- Insulates a furnace door and seals the chamber's mouth at up to 1,200 °C.
- Datum: the chamber's axis, and the sealing face of its collar.
- Collar: flat fibre, 250 x 160 mm with 10 mm corners, round an opening of 190 x 100 mm. The door presses with about 16 N.
- The door's steel tray lies 45 mm in front of the sealing face. Inside, it reaches from 91 mm below the axis to 109 mm above.
- Lips along the tray's top and bottom hold the insulation down. Their inner faces lie 14 mm in front of the sealing face, and each covers 8 mm of height.
- The tray is open at its ends, for sliding the insulation in; the door's sides then stand 290 mm apart.
- Fresh air enters through a 12 mm hole in the tray, 40 mm below the axis.
- 1,500 a year, with no moulding tool.

With no tool allowed, I saw and mill the plug from ceramic fibre board. It bears the heat, and is soft enough to seal on the fibre collar under a light load.

The body is 289 x 199 x 31 mm. Its thickness fills the space between tray and lips, so the tray grips it without screws. It has 1 mm of play in height and width to slide in from the end.

From the body a face of 250 x 160 mm, with 10 mm corners, stands 14 mm forward to meet the collar. It covers a 30 mm land all round the opening and makes the insulation 45 mm thick there. This face sits 9 mm below the body's middle, because the tray reaches higher above the chamber's axis than below it. A straight 12 mm hole continues the tray's air inlet.

The part in CadQuery (millimetres):

```python
"""Door plug. Fibre board; z = 0 is its hot face, and y points down in the furnace from the body's middle, 9 mm above the chamber's axis."""

import cadquery as cq

AXIS_Z = 285
COLLAR = (250, 160)
COLLAR_R = 10
SEAL_Y = 68
TRAY_Y, TRAY_Z, PLUG_BODY = 23, (193, 395), 31
PLUG = (289, TRAY_Z[1] - TRAY_Z[0] - 3, SEAL_Y - TRAY_Y)
PLUG_Z = sum(TRAY_Z) / 2
INLET_Z = 245
INLET_D = 12

collar = (
    cq.Workplane("XY", origin=(0, PLUG_Z - AXIS_Z, -PLUG[2]))
    .rect(*COLLAR)
    .extrude(PLUG[2])
    .edges("|Z")
    .fillet(COLLAR_R)
)

plug = (
    cq.Workplane("XY", origin=(0, 0, -PLUG[2]))
    .box(PLUG[0], PLUG[1], PLUG_BODY, centered=(True, True, False))
    .union(collar)
    .faces(">Z")
    .workplane(origin=(0, PLUG_Z - INLET_Z, 0))
    .hole(INLET_D)
)

result = plug
```
